- Conductor from one fixed contact of a 12 kV panel up to its busbar: 630 A, 25 kA for 4 s, 63 kA peak.
- Datum: the contact's axis, on the seat in its insulating box; y rearward, z up.
- Lower end: an M10 screw on the axis clamps it between the seat and the contact's Ø35 foot, at y = −8.
- It leaves the box upward through a slot 56 wide and 14 deep, centred at y = −4, which ends at z = 115. An insulating sleeve 2 mm thick covers it from z = 45 to 370.
- Upper end: it laps on the front of an 80 mm high busbar, at y = 248, with M12 bolts at z = 400 and 440.
- An earthed flange ends at y = −131, z = 160. Keep 120 mm away.
- The next phase is 210 mm to the side. Fault force: at most 0.2 × 63² × 420/210 ≈ 1590 N sideways.
- 300 a year.

The busbar lies 248 mm behind the contact, so the bar must step back on its way up. I saw it from 50 × 8 mm copper, bend it twice and drill it.

The section carries 630/400 = 1.6 A/mm², and 2.2 beside a lap hole. A fault warms it by about 62.5² × 4 × 0.021 / 3.45 ≈ 95 K. With its sleeve it measures 54 × 12 mm and passes the slot. The fault force acts across the 50 mm width, where the bar is stiffest.

It rises straight out of the box, turns 60° rearward at z = 160 and turns upright again at z = 303. Two right angles would take about 95 mm more copper. The straight part stays 131 − 8 = 123 mm from the earthed flange. Both bends have an inside radius of 12 mm.

One Ø11 hole takes the contact's screw and two of Ø13.5, 40 mm apart, the busbar's bolts. The long edges have a radius of 1.5 mm, so they don't cut the sleeve.

The part in FreeCAD (millimetres):

```python
"""Branch bar C."""

import FreeCAD as App
import Part
from FreeCAD import Vector
from math import cos, radians, tan

REAR = Vector(0, 1, 0)
T = 2
SEAM_Y = 780
ROW_PITCH = 275
LOWER_ROW = 865
UPPER_ROW = LOWER_ROW + ROW_PITCH
WALL_Y = SEAM_Y - T
SPOUT_SEAT = 155
BRANCH_WIDTH, BRANCH_THICK, BRANCH_KNEE, BRANCH_SLANT = 50, 8, 1300, 60
BAR_EDGE = 1.5
BAR_BEND = 16
BRANCH_Y = WALL_Y + SPOUT_SEAT  # rear face of the bars in the contact boxes
BUS_WIDTH = 80
BUS_STEP = (124, -240)
BUSES = [(BRANCH_Y + k * BUS_STEP[0], 2040 + k * BUS_STEP[1]) for k in range(3)]
BAR_HOLE = 13.5
BAR_PITCH = 40
CLEAR = {3: 3.4, 4: 4.5, 5: 5.5, 6: 6.6, 8: 9, 10: 11, 12: 13.5, 16: 17.5}


def about(middle, size):
    return middle - size / 2, middle + size / 2


def centred(size, radius, middle):
    """Outline with rounded corners, flat in x and y."""
    length, width = size[0] - 2 * radius, size[1] - 2 * radius
    corner = middle - Vector(length / 2, width / 2, 0)
    return Part.makePlane(length, width, corner).makeOffset2D(radius).OuterWire


def bent_path(corners, radius):
    """Line through these corners, with an arc at each bend."""
    edges = []
    start = corners[0]
    for before, corner, after in zip(corners, corners[1:], corners[2:]):
        way_in = (corner - before).normalize()
        way_out = (after - corner).normalize()
        half = way_in.getAngle(way_out) / 2
        arc_start = corner - way_in * (radius * tan(half))
        arc_end = corner + way_out * (radius * tan(half))
        arc_middle = corner + (way_out - way_in).normalize() * (radius / cos(half) - radius)
        edges.append(Part.LineSegment(start, arc_start).toShape())
        edges.append(Part.Arc(arc_start, arc_middle, arc_end).toShape())
        start = arc_end
    edges.append(Part.LineSegment(start, corners[-1]).toShape())
    return Part.Wire(edges)


def branch_line(phase):
    """The middle of the bar, from the upper contact box up to its busbar."""
    y, z = BUSES[phase][0] - BRANCH_Y, BUSES[phase][1] - UPPER_ROW
    knee, middle = BRANCH_KNEE - UPPER_ROW, -BRANCH_THICK / 2
    crank = [Vector(0, middle, knee), Vector(0, middle + y, knee + y / tan(radians(BRANCH_SLANT)))]
    return [Vector(0, middle, -BRANCH_WIDTH / 2), *crank * bool(y), Vector(0, middle + y, z + BUS_WIDTH / 2)]


def branch_holes(phase):
    y, z = BUSES[phase][0] - BRANCH_Y, BUSES[phase][1] - UPPER_ROW
    return {CLEAR[10]: [Vector(0, 0, 0)], BAR_HOLE: [Vector(0, y, level) for level in about(z, BAR_PITCH)]}


def bar_holes(holes, thickness):
    return [
        Part.makeCylinder(d / 2, thickness, place - REAR * thickness, REAR)
        for d, places in holes.items()
        for place in places
    ]


phase = 2

line = branch_line(phase)
section = centred((BRANCH_WIDTH, BRANCH_THICK), BAR_EDGE, line[0])
bar = bent_path(line, BAR_BEND).makePipeShell([section], True, False)
bar = bar.cut(bar_holes(branch_holes(phase), BRANCH_THICK)).removeSplitter()

result = bar
Part.show(result)
```
